Cables for a robot arm come up in a hanging drag chain and must turn into the arm's side under cover. Design the duct that leads them across and holds the chain's moving end.

Datum: the axis of the 56 mm cable port in the arm's vertical side. A 3 mm base plate lies on that side, and the duct joins it. The chain's bracket is 70 mm wide, centred 135 mm out from the arm's side. Its mounting face is vertical, 31 mm from the port axis towards the arm's tip, with two M6 threads 105 mm below the axis, 15 mm to either side of the bracket's middle. A separate flat plate closes the outer end.

The chain hangs straight down, so the underside must be open there. Chain and cables pull with less than 50 N. Eight lines of 6 to 11 mm pass through. 150 a year.

One bent channel can be both cover and bracket. It is laser-cut from 3 mm S235 and bent twice into an inverted U, 62 mm wide inside and open below, so the cables can be laid in from underneath.

One leg is short and ends 26 mm below the port axis. The other runs down to 120 mm, and its inner face stands 31 mm from the axis, where the chain's bracket lies flat against it. Two 6.6 mm holes take the bracket's screws.

The long leg is needed only at the chain. Nearer the arm it is cut off 36 mm below the axis, and a tongue 74 mm wide remains, 2 mm wider than the bracket on each side. The channel is 169 mm long and ends 172 mm from the arm, just beyond the bracket. The short leg is bent first.

The part in CadQuery (millimetres):

```python
"""Moving hood. The origin lies on the port's axis, on the base plate's outer face, 3 mm out from the arm's side; x points to the arm's tip, y up and z away from the arm."""

import cadquery as cq


def both(value):
    return -value, value


CLEAR = {3: 3.4, 4: 4.5, 5: 5.5, 6: 6.6, 8: 9, 10: 11, 12: 13.5, 16: 17.5, 20: 22}
ARM_W = 150
CHAIN_Y = -210
CHAIN_W = 70
HOOD_T, HOOD_HALF, HOOD_SHORT, HOOD_LONG, HOOD_END = 3, 31, 36, 120, 247
CHAIN_DROP = 105
CHAIN_SCREWS = both(15)

wall = ARM_W / 2
side = 1

length = HOOD_END - wall - HOOD_T
top = HOOD_HALF + 2
outer = HOOD_HALF + HOOD_T

# Folded sheet, with bends of inner radius HOOD_T
duct = (
    cq.Workplane("XY")
    .polyline([
        (side * HOOD_HALF, -HOOD_LONG),
        (side * HOOD_HALF, top),
        (-side * HOOD_HALF, top),
        (-side * HOOD_HALF, -HOOD_SHORT + 10),
        (-side * outer, -HOOD_SHORT + 10),
        (-side * outer, top + HOOD_T),
        (side * outer, top + HOOD_T),
        (side * outer, -HOOD_LONG),
    ])
    .close()
    .extrude(length)
)
duct = (
    duct.edges("|Z")
    .edges(cq.selectors.BoxSelector((-HOOD_HALF - 1, top - 1, -1), (HOOD_HALF + 1, top + 1, length + 1)))
    .fillet(HOOD_T)
)
duct = duct.edges("|Z").edges(">Y").fillet(2 * HOOD_T)

# The long side reaches down only at the chain
duct = duct.cut(
    cq.Workplane("XY", origin=(-50, -HOOD_LONG, 0))
    .box(100, HOOD_LONG - HOOD_SHORT, length - CHAIN_W - 4, centered=False)
)

# Chain screws
screws = (
    cq.Workplane(cq.Plane(
        origin=(side * outer, -CHAIN_DROP, -CHAIN_Y - wall - HOOD_T),
        xDir=(0, 1, 0),
        normal=(side, 0, 0),
    ))
    .pushPoints([(0, y) for y in CHAIN_SCREWS])
    .circle(CLEAR[6] / 2)
    .extrude(-HOOD_T)
)
duct = duct.cut(screws)

result = duct
```
